- Closes the top of a diesel's engine bay and lets in part of its cooling air.
- Datum: x forward, z up from the ground. Side plates stand 680 mm apart, with their top edge at z 1,268 from x -275 to -18, falling to z 1,125 at x 110.
- Four lugs with M10 threads carry it at x -620 and -75, 305 mm either side of the middle. Their tops lie at z 1,265.
- Behind, it must end ahead of a door whose edge is at x -790, z 1,222. A tube at x -735 reaches z 1,220. A baffle from x -705 to -700 ends the bay and reaches z 1,257. In front, a deck begins at x 115, with its top at z 1,120.
- Air: at least 400 cm² open, facing forward. Nothing thicker than 12 mm may get in.
- One person lifts it off.
- 20 a year.

One 3 mm S235 sheet, cut by laser and folded twice, covers the bay. It is 676 mm wide, which leaves 2 mm to each side plate. At about 14.5 kg one person can lift it, but the bare sheet would give too little to hold. With the door open, fingers get under the rear edge, but lifting there only tips the hood over the front lugs, with its front down into the bay. The other gaps round it are too narrow for a hand, and so are the slots. So two handles of 12 mm rod are welded on top at x -340, 200 mm either side of the middle. They are 130 mm long and 45 mm high to the middle of the rod, which leaves 39 mm under it for the fingers. They stand within 5 mm of the hood's centre of mass, so it comes up level.

The flat top rests on the lugs, flush with the side plates, and has four 11 mm holes for the bolts. The front falls with the plates to z 1,123, 3 mm short of the deck. The rear drops to z 1,236 at x -785, over the tube and short of the door. Its fold lies at x -690, so it passes almost 3 mm above the baffle. Folded at x -680 it would pass only 0.3 mm above, and a fold one degree too steep would touch.

The air slots go in the front slope, cut with the outline. Two columns of eight, each 290 x 11 mm, open about 506 cm². Their 11 mm width keeps larger debris out. Rain can enter there too, which an engine bay with a drained floor accepts.

CAD program (build123d, mm):

```python
"""Hood."""

from build123d import *

RIGHT, LEFT = SIDES = (-1, 1)
CLEARANCE = {3: 3.4, 4: 4.5, 5: 5.5, 6: 6.6, 8: 9, 10: 11, 12: 13.5, 16: 17.5}
FRAME_IN = 340
HOOD_Z = 1268
HOOD_LUGS_X = (-620, -75)
HOOD_SLOTS = (290, 11, 20, 8)
COVER_T = 3
HOOD_PATH = [(112, 1123), (-20, HOOD_Z), (-690, HOOD_Z), (-785, 1236)]  # the rear fold lies close to the baffle, to pass well above it
HOOD_HANDLE, HOOD_HANDLES_AT = (12, 130, 45), (-340, 200)  # rod, span, height; x, and y on either side
GRAB_BEND = 1.5  # bend radius of handles, in diameters


def outline(corners):
    """A sketch through corners (x, y), or (x, y, radius) where one is rounded."""
    with BuildSketch(mode=Mode.PRIVATE) as shape:
        Polygon(*[corner[:2] for corner in corners], align=None)
        for x, y, radius in (corner for corner in corners if len(corner) == 3):
            fillet(shape.vertices().sort_by_distance((x, y, 0))[0], radius)
    return shape.sketch


def bend_radius(thickness):
    return thickness if thickness < 4 else 1.25 * thickness if thickness < 6 else 1.5 * thickness if thickness < 12 else 2 * thickness


def bent_section(path, thickness):
    """The section of a folded strip; the metal lies to the left of the path."""
    points = [Vector(point) for point in path]
    ways = [(b - a).normalized() for a, b in zip(points, points[1:])]
    near, far = [], []
    for point, before, after in zip(points, ways[:1] + ways, ways + ways[-1:]):
        mitre = (before + after).normalized()
        other = point + Vector(-mitre.Y, mitre.X) * (thickness / mitre.dot(before))
        turn, inner = before.cross(after).Z, bend_radius(thickness)
        radii = [(), ()] if abs(turn) < 1e-6 else [(inner + thickness,), (inner,)][::1 if turn > 0 else -1]
        near.append((point.X, point.Y, *radii[0]))
        far.append((other.X, other.Y, *radii[1]))
    return outline(near + far[::-1])


def holes(points, d, mode=Mode.SUBTRACT):
    with Locations(*points):
        Circle(d / 2, mode=mode)


def slots(size, columns=(0,), mode=Mode.ADD):
    """Rows of air slots that run along x."""
    length, width, pitch, rows = size
    with Locations(*[(x, 0) for x in columns]), GridLocations(0, pitch, 1, rows):
        SlotOverall(length, width, mode=mode)


def on_slope(top, foot, y=0):
    """The plane in the middle of a front face that falls from top to foot in the side view; its x runs to the left."""
    return Plane(origin=((top[0] + foot[0]) / 2, y, (top[1] + foot[1]) / 2), x_dir=(0, 1, 0), z_dir=(top[1] - foot[1], 0, foot[0] - top[0]))


def grab_bar(d, span, height):
    """A rod bent to a U, standing on z = 0 along x."""
    with BuildPart() as bar:
        with BuildLine() as path:
            FilletPolyline((-span / 2, 0, 0), (-span / 2, 0, height), (span / 2, 0, height), (span / 2, 0, 0), radius=GRAB_BEND * d)
        with BuildSketch():
            holes([(-span / 2, 0)], d, Mode.ADD)
        sweep(path=path.line)
    return bar.part


HOOD_BOLTS = [(x, side * (FRAME_IN - 35)) for side in SIDES for x in HOOD_LUGS_X]
handle = grab_bar(*HOOD_HANDLE)

with BuildPart() as hood:
    extrude(Plane.XZ * bent_section(HOOD_PATH, COVER_T), FRAME_IN - 2, both=True)
    with BuildSketch(Plane.XY.offset(HOOD_Z)):
        holes(HOOD_BOLTS, CLEARANCE[10], Mode.ADD)
    with BuildSketch(on_slope(HOOD_PATH[1], HOOD_PATH[0])):
        slots(HOOD_SLOTS, [side * (HOOD_SLOTS[0] / 2 + 12) for side in SIDES])
    extrude(amount=-COVER_T, mode=Mode.SUBTRACT)
    for side in SIDES:  # welded on
        add(Pos(HOOD_HANDLES_AT[0], side * HOOD_HANDLES_AT[1], HOOD_Z) * handle)

result = hood.part
```
